- First gear of a servo's train, on the motor's shaft.
- Datum: the motor's mounting face, on the shaft axis.
- Shaft: plain, 1.5 mm across, ending 3.5 mm above the face. A pilot boss 5 mm across rises 0.8 mm round it.
- Mating wheel: 50 teeth, module 0.3, 20 degrees, profile shift -0.4, teeth 0.05 mm thin. It lies 9.0 mm away, from 2.15 to 3.15 mm above the face.
- Ratio wanted: 5:1.
- The pinion turns in a plastic chamber, 4.3 mm across at its narrow end, with its roof at 4.1 mm.
- 22,000 rpm free, 7 mN m at stall, frequent reversals.
- Greased at assembly; 30,000 a year.

A 5:1 ratio on 50 teeth means 10 teeth here. So few would be undercut at standard proportions: the shift needed is (17 - 10) / 17 = 0.41, and I use +0.4, which also matches the wheel's -0.4 and keeps the centres at 9.0 mm. The tips come to 3.84 mm and clear the chamber.

The tooth load is small, 0.007 / 0.0015 = 4.7 N, or about 50 MPa at the root with a form factor of 0.3. Free-cutting brass C360 carries that and is quick to turn and hob.

The bore is 1.48 mm, a press fit of 0.02 on the shaft, with 0.5 mm of metal left under the tooth roots. The pinion is 2 mm long. Pressed flush with the shaft's end, it covers the wheel's face with 0.65 mm to spare below and 0.35 above.

The model, in CadQuery:

```python
"""Motor pinion. Pressed on until the flat ram meets the shaft's end, while an anvil backs the shaft through the motor's cap.

The origin lies on the axis at the pinion's lower end, 1.5 mm above the motor's mounting face; +z points away from the motor.
"""

import math
import cadquery as cq

PRESSURE_ANGLE = 20
BACKLASH = 0.01
MOTOR_PINION = (0.3, 10, 0.4, BACKLASH)
MOTOR_PINION_L = 2
PRESS = 0.02
EDGE = 0.1
MOTOR_SHAFT = 1.5


def polar(radius, angle):
    return radius * math.cos(angle), radius * math.sin(angle)


def tip_diameter(gear):
    module, teeth, shift, _ = gear
    return module * (teeth + 2 + 2 * shift)


def gear_outline(gear):
    """Involute teeth, the first on +x."""
    module, teeth, shift, backlash = gear
    pressure, pitch_r = math.radians(PRESSURE_ANGLE), module * teeth / 2
    base_r = pitch_r * math.cos(pressure)
    tip_r = tip_diameter(gear) / 2
    root_r = pitch_r - module * (1.25 - shift)
    thickness = module * (math.pi / 2 + 2 * shift * math.tan(pressure)) - backlash

    def involute(radius):
        angle = math.acos(min(1, base_r / radius))
        return math.tan(angle) - angle

    def flank(middle, side, radius):
        return polar(radius, middle + side * (thickness / 2 / pitch_r + involute(pitch_r) - involute(radius)))

    step = 2 * math.pi / teeth
    middle_r = (base_r + tip_r) / 2
    plan = cq.Workplane("XY").moveTo(*flank(0, -1, root_r))
    for middle in (k * step for k in range(teeth)):
        plan = (
            plan.lineTo(*flank(middle, -1, base_r))
            .threePointArc(flank(middle, -1, middle_r), flank(middle, -1, tip_r))
            .threePointArc(polar(tip_r, middle), flank(middle, 1, tip_r))
            .threePointArc(flank(middle, 1, middle_r), flank(middle, 1, base_r))
            .lineTo(*flank(middle, 1, root_r))
            .threePointArc(polar(root_r, middle + step / 2), flank(middle + step, -1, root_r))
        )
    return plan.close()


def section(points):
    """Half the section of a round piece, as (diameter, z)."""
    return cq.Workplane("XZ").polyline([(d / 2, z) for d, z in points]).close()


gear = MOTOR_PINION
length = MOTOR_PINION_L
bore = MOTOR_SHAFT - PRESS
tip = tip_diameter(gear)
outside = tip + 1

tip_chamfer = section(
    [(tip - 2 * EDGE, length), (tip, length - EDGE), (outside, length - EDGE), (outside, length)]
).revolve(360, (0, 0, 0), (0, 1, 0))
shaft_hole = section(
    [(0, 0), (bore + 2 * EDGE, 0), (bore, EDGE), (bore, length - EDGE), (bore + 2 * EDGE, length), (0, length)]
).revolve(360, (0, 0, 0), (0, 1, 0))

result = gear_outline(gear).extrude(length).cut(tip_chamfer).cut(shaft_hole)
```
